Closes one side of a robot arm's joint and supports the free end of its pin. z runs outward from the joint's middle plane.
- Pin: 30 in diameter, its end at z = 75, tapped M10.
- Bearing cone: 30 bore, outer face at z = 52. It must be pressed inward by this part.
- Fork side: z = 72 to 83, bored 40; spot face 68 across at z = 83; three M5 threads on a 52 circle.
- A central M10 button-head screw, 35 long, clamps the stack.
- A lip seal runs on a 40 mm surface between z = 54 and 61.
- Load: 7.5 kN across the axis from the pin to the fork side. Side loads on the arm must reach this fork side too.
- Room outside the fork: 20 mm, with the screw's head.
- 400 a year; removed for bearing changes.

The piece has three jobs at once: it carries the pin's end, pushes on the bearing and ties the fork side to the joint. One turned part does them all, so their faces stay square to each other.

Outside, a 40 mm barrel runs from z = 52 to 83. It fills the fork's bore, gives the seal its running surface and presses on the cone with its end. Inside, a 30 mm bore takes the pin, which leaves a 5 mm wall. The bore goes to z = 78, 3 mm past the pin's end. The screw therefore always pulls the sleeve against the bearing before the pin can bottom.

The wall is thin, carries 7.5 kN and rubs under a seal, so I use 42CrMo4 bar.

A head 64 mm across and 10 mm thick sits on the spot face. Three sunk M5 screws carry side load into this half of the fork. The centre hole is 11 mm for the M10.

The model, in build123d:

```python
"""Pivot sleeve."""

import math
from build123d import *

CLEAR = {3: 3.4, 4: 4.5, 5: 5.5, 6: 6.6, 8: 9, 10: 11, 12: 13.5, 16: 17.5, 20: 22}
COUNTERBORE = {5: (9.5, 5.5), 6: (11, 9), 8: (14, 9), 12: (20, 13)}
SLIP = 0.04  # comes off a shaft that slides into its bore
TIGHT = 0.015
LEAD_IN = 0.5
FACED = 1  # depth of a seat that is milled into a welded plate


def polar(length, angle, start=(0, 0)):
    return start[0] + length * math.cos(math.radians(angle)), start[1] + length * math.sin(math.radians(angle))


def bolt_circle(diameter, count, first=0, centre=(0, 0)):
    return [polar(diameter / 2, first + k * 360 / count, centre) for k in range(count)]


JOURNAL = 25
FORK = 84
CAP_Z = FORK - FACED
CAP_D = 64
CAP_T = 10
CAP_SCREWS = bolt_circle(52, 3, 90)
PIN_SEAT, PIN_NECK, PIN_END = 40, 30, -75
TAPER_T = 17
CUP_Z = 35
CONE_Z = CUP_Z + TAPER_T
TRUNNION_Z = 98
TRUNNION_W = 20.6
TRUNNION_COLLAR = 32
TRUNNION_END = TRUNNION_Z + TRUNNION_W
LOW = (Align.CENTER, Align.CENTER, Align.MIN)
HIGH = (Align.CENTER, Align.CENTER, Align.MAX)
CUT = Mode.SUBTRACT


def top(z):
    return Plane.XY.offset(z)


def holes(plane, points, d, depth):
    """Holes that go into the piece against the plane's normal; along it if depth is negative."""
    with Locations(plane), Locations(*points):
        Cylinder(d / 2, abs(depth), align=HIGH if depth > 0 else LOW, mode=CUT)


def counterbored(plane, points, size, depth):
    holes(plane, points, CLEAR[size], depth)
    holes(plane, points, COUNTERBORE[size][0], math.copysign(COUNTERBORE[size][1], depth))


def outline(points, radius=0, plane=Plane.XY):
    """A closed outline, its corners rounded."""
    if sum(a[0] * b[1] - a[1] * b[0] for a, b in zip(points, points[1:] + points[:1])) < 0:
        points = points[::-1]
    with BuildSketch(plane) as sketch:
        Polygon(*points, align=None)
        if radius:
            fillet(sketch.vertices(), radius)
    return sketch.sketch


def half_section(*corners):
    """The section of a turned piece from corners (diameter, z); a third number chamfers that corner."""
    spots, points = [Vector(c[0] / 2, c[1]) for c in corners], []
    for k, corner in enumerate(corners):
        ways = [(spots[(k + step) % len(spots)] - spots[k]).normalized() for step in (-1, 1)]
        points += [spots[k] + way * corner[2] for way in ways] if len(corner) > 2 else [spots[k]]
    return outline([(p.X, p.Y) for p in points], plane=Plane.XZ)


CAP_END = CAP_Z + CAP_T
SLEEVE_SHANK = [(CLEAR[10], 3 - PIN_END), (PIN_NECK, 3 - PIN_END), (PIN_NECK, CONE_Z, LEAD_IN), (PIN_SEAT - SLIP, CONE_Z, 1), (PIN_SEAT - SLIP, CAP_Z), (CAP_D, CAP_Z)]
TRUNNION = [(CAP_D, CAP_END, LEAD_IN), (TRUNNION_COLLAR, CAP_END), (TRUNNION_COLLAR, TRUNNION_Z), (JOURNAL + TIGHT, TRUNNION_Z), (JOURNAL + TIGHT, TRUNNION_END, 1)]
head = TRUNNION[:1]

with BuildPart() as cap:
    revolve(half_section(*SLEEVE_SHANK, *head, (CLEAR[10], head[-1][1])))
    counterbored(top(CAP_END), CAP_SCREWS, 5, CAP_T)

result = cap.part
```
